A toy drone's rotor shaft takes torque from a plastic gear to a propeller, 6.5 mN m at peak and up to 6,500 rpm, with 0.6 N of lift along it. Measured up from the lower bush's underside, it runs in two oiled bronze bushes of 1.5 mm bore at 0 to 2 and 10 to 12, carries the gear's hub between them from 2 to 9.6, and enters the propeller's hub from 13.5 to at most 19.4, where a 1.4 mm set screw points at it at 16.1. The gear must never slip or creep along it, the propeller must come off for replacement, and the yearly need is 400,000.

Drawn stainless wire of 1.5 mm is already nearly the right size, so the shaft is cut from it and pointed, not turned from bar. It is 18.7 mm long. The stretch under the gear keeps the wire's full diameter and is knurled, so that the gear can be moulded over it and grips both ways.

The rest is ground to 1.46, which gives 0.04 mm of clearance in the bushes. At the propeller a flat 0.5 mm from the axis passes on the torque. The set screw's point stands in a notch 0.9 wide and holds the propeller against its lift.

The notch is the weakest place, with 1.03 mm of steel left. Taken as a round bar of that size, it sees 16 x 6.5 / (π x 1.03³) = 30 MPa. Small chamfers ease both ends into their holes.

The part in build123d (millimetres):

```python
"""Rotor shaft."""

import functools
from build123d import *

GEAR_Z = (41.6, 44.3)
SHAFT_D, SHAFT_JOURNAL, SHAFT_Z = 1.5, 1.46, (39.1, 57.8)
SHAFT_FLAT, SHAFT_NOTCH, NOTCH_W = 0.5, 0.3, 0.9  # from the axis: the flat drives the propeller, and its screw's point stands in the notch
UPPER_BUSH = 49.6
END_FLOAT = 0.4
HUB_Z = (53.1, 59)
HUB_SCREW_Z = 55.7


def outline(*points, mode=Mode.ADD):
    """A polygon in the open sketch, whichever way its corners run."""
    turn = sum(a[0] * b[1] - b[0] * a[1] for a, b in zip(points, points[1:] + points[:1]))
    Polygon(*(points if turn > 0 else points[::-1]), align=None, mode=mode)


def block(x0, x1, y0, y1, z0, z1, mode=Mode.ADD):
    """A low block, without draft."""
    with Locations(((x0 + x1) / 2, (y0 + y1) / 2, (z0 + z1) / 2)):
        Box(abs(x1 - x0), abs(y1 - y0), abs(z1 - z0), mode=mode)


GEAR_HUB_Z = (GEAR_Z[0], UPPER_BUSH - END_FLOAT)  # it rests on the lower bush, and in flight lifts against the upper
GEAR_ORIGIN = sum(GEAR_HUB_Z) / 2  # gear and shaft have their origin in the middle of the knurl, onto which the gear shrinks


def on_shaft(*heights):
    return [z - GEAR_ORIGIN for z in heights]


def shaft_profile(journal=SHAFT_JOURNAL):
    r, wire = journal / 2, SHAFT_D / 2
    (foot, tip), (low, high) = on_shaft(*SHAFT_Z), on_shaft(*GEAR_HUB_Z)
    under_gear = [(r, low), (wire, low), (wire, high), (r, high)] if r < wire else []
    return [(0, foot), (r - 0.2, foot), (r, foot + 0.2), *under_gear, (r, tip - 0.3), (r - 0.2, tip), (0, tip)]


SHAFT_FACES = ((SHAFT_FLAT, *on_shaft(HUB_Z[0], SHAFT_Z[1])), (SHAFT_NOTCH, *on_shaft(HUB_SCREW_Z - NOTCH_W / 2, HUB_SCREW_Z + NOTCH_W / 2)))


@functools.cache
def make_rotor_shaft():
    """It is knurled under the gear; its journals, and the flat and notch for the propeller, are ground."""
    with BuildPart() as shaft:
        with BuildSketch(Plane.XZ):
            outline(*shaft_profile())
        revolve(axis=Axis.Z)
        for y, low, high in SHAFT_FACES:
            block(-SHAFT_D, SHAFT_D, y, SHAFT_D, low, high, Mode.SUBTRACT)
    return shaft.part


result = make_rotor_shaft()
```
